- Middle wall of a toy's drive gearbox, with a gear train on each side. Both trains share four steel pins of 2.0 mm, which this plate must hold.
- Datum: wheel axis, on the plate's mid-plane; x forward, z up, in mm.
- Pins at (-20.9, 35.1), (-13.5, 27.7), (-5.1, 21.4) and (-6.1, 10.9). The gears' inner faces lie 13, 10, 7 and 5 from mid-plane on both sides. On the third pin a spring presses the gear inward with 3.3 N.
- Wheel axis: a 3 mm journal from each side, from 7 to 3 off mid-plane.
- Tail shaft at (3.4, 27.5): 3.0 mm journal, from 0.9 right to 3.1 left.
- Two motors, 20 mm round with flats 15 apart, cross the plate at (-31.4, 35.8) and (-13.1, 42.1). Their flats face 176° and 42°.
- Cover rims clamp it, 1.6 apart. Screws of 2.2 mm pass at (-27.3, 53.5), (-19.3, 9.5) and (8.3, 14.7).
- 150,000 a year, in grease.

One plate that holds all pins keeps both trains on the same centres, so I put the four pin seats and the inner bearings into a single ABS moulding. It parts in its mid-plane, and bosses rise and taper on both faces.

The plate is 1.6 mm thick, too little to hold a pin upright. Each pin therefore stands in a boss, with a 1.98 mm press seat over the middle 5 mm. Beyond that the hole widens, which gives draft and lets the pin in easily. The press stretches the seat by about 1%, and ABS under such strain can crack in the wrong grease. It must be a PAO grease without esters that its maker clears for ABS.

The bosses also space the gears. They end 0.15 mm short of the gears' faces, except on the third pin, where the boss is the full 7.0 mm because the spring presses the gear against it.

At the wheel axis one hole through a boss guides both inner journals. The tail shaft runs in a 3.2 mm hole, lengthened by a 2.2 mm boss on the left. Both motors pass through windows with 0.03 mm of room, and ribs that reach 5 mm from mid-plane guide their flats. Alone, the two windows would leave a neck only 0.3 mm wide between them, at (-23.3, 42.0), which wouldn't fill reliably. A 3 mm hole there therefore joins the windows, and leaves ends about 1.4 mm wide.

The part in FreeCAD (millimetres):

```python
"""Gearbox plate, drawn flat: X forward, Y up from the ground, Z to the toy's right from the mid-plane. The wheel axis is at (0, 13.5)."""

import FreeCAD as App
import Part
from FreeCAD import Vector
from math import acos, atan2, cos, degrees, dist, radians, sin, tan

CASE_WALL = 1.4
TAPER = 0.8  # of bosses and holes
PLAY = 0.2  # on the diameter of a moulded bearing
CLEAR = 2.5
WHEEL_D = 27
AXLE = (0, WHEEL_D / 2)
MODULE = 0.5
GEAR_W = 2.0
PINION_W = 3.5
STAGE = 3.0
PINION = 10
WHEEL = 32
AXLE_TEETH = 18
AXLE_D = 3.0
MOTOR_D = 20
MOTOR_FLATS = 15
END_PLAY = 0.15
PIN_SEAT = 1.98


def centres(teeth, other):
    return MODULE * (teeth + other) / 2


def polar(start, reach, angle):
    return start[0] + reach * cos(radians(angle)), start[1] + reach * sin(radians(angle))


def bearing(start, end):
    return degrees(atan2(end[1] - start[1], end[0] - start[0]))


def apex(a, from_a, b, from_b):
    """The point at these distances from a and b, on the left of the way from a to b."""
    span = dist(a, b)
    return polar(a, from_a, bearing(a, b) + degrees(acos((from_a ** 2 + span ** 2 - from_b ** 2) / (2 * from_a * span))))


STEP = centres(PINION, WHEEL)
DRIVE_1 = (-20.9, 48.6)
DRIVE_2 = polar(DRIVE_1, STEP, -45)
DRIVE_3 = polar(DRIVE_2, STEP, -37)
DRIVE_IDLER = apex(AXLE, centres(AXLE_TEETH, WHEEL), DRIVE_3, STEP)
TAIL_GEAR = polar(DRIVE_3, STEP, 36)
MOTOR_WAYS = {"left": 176, "right": 42}
DRIVE_MOTORS = {side: polar(DRIVE_1, STEP, way) for side, way in MOTOR_WAYS.items()}
PLATE_HALF = 0.8
DRIVE_LEVEL = 18.5
DRIVE_EARS = [(-27.3, 67), (-19.3, 23), (8.3, 28.2)]
TAIL_BOSS = 3
WINDOW_NECK, NECK_HOLE = (-23.3, 55.5), 3  # the motors' windows nearly meet here; a hole joins them, as so thin a neck wouldn't fill
Z = Vector(0, 0, 1)


def pin(at, d, length, way=Z):
    return Part.makeCylinder(d / 2, length, Vector(*at), way)


def peg(at, d, length, way=Z, draft=TAPER):
    """A round boss or hole, d across at its start, that narrows by the draft."""
    return Part.makeCone(d / 2, d / 2 - length * tan(radians(draft)), length, Vector(*at), way)


def well(at, d, length, way=Z):
    """A peg that is d across at its end."""
    return peg(at, d + 2 * length * tan(radians(TAPER)), length, way)


def brick(x0, x1, y0, y1, z0, z1, draft):
    """A block of these sizes at z0 that narrows toward z1 by the draft."""
    (x0, x1), (y0, y1) = sorted((x0, x1)), sorted((y0, y1))
    rims = []
    for z, e in ((z0, 0), (z1, abs(z1 - z0) * tan(radians(draft)))):
        rim = [Vector(x0 + e, y0 + e, z), Vector(x1 - e, y0 + e, z), Vector(x1 - e, y1 - e, z), Vector(x0 + e, y1 - e, z)]
        rims.append(Part.makePolygon(rim + rim[:1]))
    return Part.makeLoft(rims, True, True)


def belt(circles, grow=0.0, z=0.0):
    """The outline of a belt drawn round circles (x, y, radius)."""
    circles = [(x, y, r + grow) for x, y, r in circles]
    outermost = [max(circles, key=lambda c: c[0] * cos(radians(a)) + c[1] * sin(radians(a)) + c[2]) for a in range(360)]
    ring = [c for c, before in zip(outermost, outermost[-1:] + outermost) if c is not before]
    pairs = list(zip(ring, ring[1:] + ring[:1]))
    normals = [bearing(a, b) - degrees(acos((a[2] - b[2]) / dist(a[:2], b[:2]))) for a, b in pairs]
    on = lambda c, angle: Vector(*polar(c, c[2], angle), z)
    edges = []
    for (a, b), arrive, leave in zip(pairs, normals[-1:] + normals, normals):
        edges.append(Part.Arc(on(a, arrive), on(a, arrive + (leave - arrive) % 360 / 2), on(a, leave)).toShape())
        edges.append(Part.LineSegment(on(a, leave), on(b, leave)).toShape())
    return Part.Wire(edges)


def tray(circles, z0, z1, grow=0.0):
    """The solid within a belt."""
    return Part.Face(belt(circles, grow, z0)).extrude(Z * (z1 - z0))


def round_seat(d, half, mouth, at):
    """The press seat for a pin, half to each side of the mid-plane, with a lead-in from each mouth."""
    lead_ins = [peg((*at, s * half), d, mouth - half, Z * s, -0.7) for s in (1, -1)]
    return pin((*at, -half), d, 2 * half).multiFuse(lead_ins)


DRIVE_IDLER_FACE = 5
GEAR_ROOM, MOTOR_ROOM = 8.7, 10.5
DRIVE_ROOMS = [[(*m, MOTOR_ROOM) for m in DRIVE_MOTORS.values()] + [(*TAIL_GEAR, GEAR_ROOM), (*DRIVE_2, GEAR_ROOM)],
               [(*g, GEAR_ROOM + 0.05) for g in (DRIVE_2, TAIL_GEAR, DRIVE_3)],
               [(*AXLE, 5.4), (*DRIVE_IDLER, GEAR_ROOM), (*DRIVE_3, GEAR_ROOM - 0.3)]]


def gear_pins(spots, level, idler_at, idler_face):
    """The pins of a train, each with the end of the boss inside its gear. The third's is the seat of its clutch."""
    rooms = (END_PLAY, END_PLAY, 0)
    stages = [(g, level - k * STAGE - GEAR_W - PINION_W - inside) for k, (g, inside) in enumerate(zip(spots, rooms))]
    return stages + [(idler_at, idler_face - END_PLAY)]


DRIVE_PINS = gear_pins((DRIVE_1, DRIVE_2, DRIVE_3), DRIVE_LEVEL, DRIVE_IDLER, DRIVE_IDLER_FACE)


def placed(shape, centre, way):
    """The shape, turned to the way of a motor and moved to its centre."""
    return shape.transformed(App.Placement(Vector(*centre, 0), App.Rotation(Z, way)).toMatrix())


def motor_room(centre, way, z0, z1, grow=0.0):
    """The can of a 130 motor, with a flat toward the gear that it drives."""
    can = pin((0, 0, z0), MOTOR_D + 2 * grow, z1 - z0)
    flats = Part.makeBox(MOTOR_FLATS + 2 * grow, 30, z1 - z0, Vector(-MOTOR_FLATS / 2 - grow, -15, z0))
    return placed(can.common(flats), centre, way)


def motor_cheeks(centre, way, z0, z1):
    return [placed(brick(s * (MOTOR_FLATS / 2 + 0.03), s * (MOTOR_FLATS / 2 + 1.7), -2.2, 2.2, z0, z1, 0.6), centre, way) for s in (1, -1)]


def ears(spots, middle, z0, z1):
    return [tray([(*p, 2.5), (*polar(p, 4, bearing(p, middle)), 3)], z0, z1) for p in spots]


sheets = [tray(circles, -PLATE_HALF, PLATE_HALF, CASE_WALL + 0.2) for circles in DRIVE_ROOMS] + ears(DRIVE_EARS, DRIVE_2, -PLATE_HALF, PLATE_HALF)
plate = sheets[0].multiFuse(sheets[1:]).removeSplitter()
for s in (1, -1):
    bosses = [well((*g, 0), 4.2, inner, Z * s) for g, inner in DRIVE_PINS]
    bosses.append(peg((*AXLE, 0), 6, DRIVE_LEVEL - 2 * STAGE - GEAR_W - PINION_W - 0.15, Z * s))
    plate = plate.multiFuse(bosses).removeSplitter()
    for side, motor in DRIVE_MOTORS.items():
        plate = plate.multiFuse(motor_cheeks(motor, MOTOR_WAYS[side], 0, s * 5)).removeSplitter()
plate = plate.fuse(peg((*TAIL_GEAR, 0), 6, TAIL_BOSS, -Z)).removeSplitter()

plate = plate.cut([motor_room(motor, MOTOR_WAYS[side], -1, 1, 0.03) for side, motor in DRIVE_MOTORS.items()])
plate = plate.cut(pin((*WINDOW_NECK, -1), NECK_HOLE, 2))
plate = plate.cut([round_seat(PIN_SEAT, 2.5, 14, g) for g, _ in DRIVE_PINS])
plate = plate.cut([pin((*p, -1), CLEAR, 2) for p in DRIVE_EARS])
for s in (1, -1):
    plate = plate.cut(peg((*AXLE, 0), 3, 8, Z * s, -TAPER))
plate = plate.cut(pin((*TAIL_GEAR, 1), AXLE_D + PLAY, 5, -Z))

result = plate.removeSplitter()
Part.show(result)
```
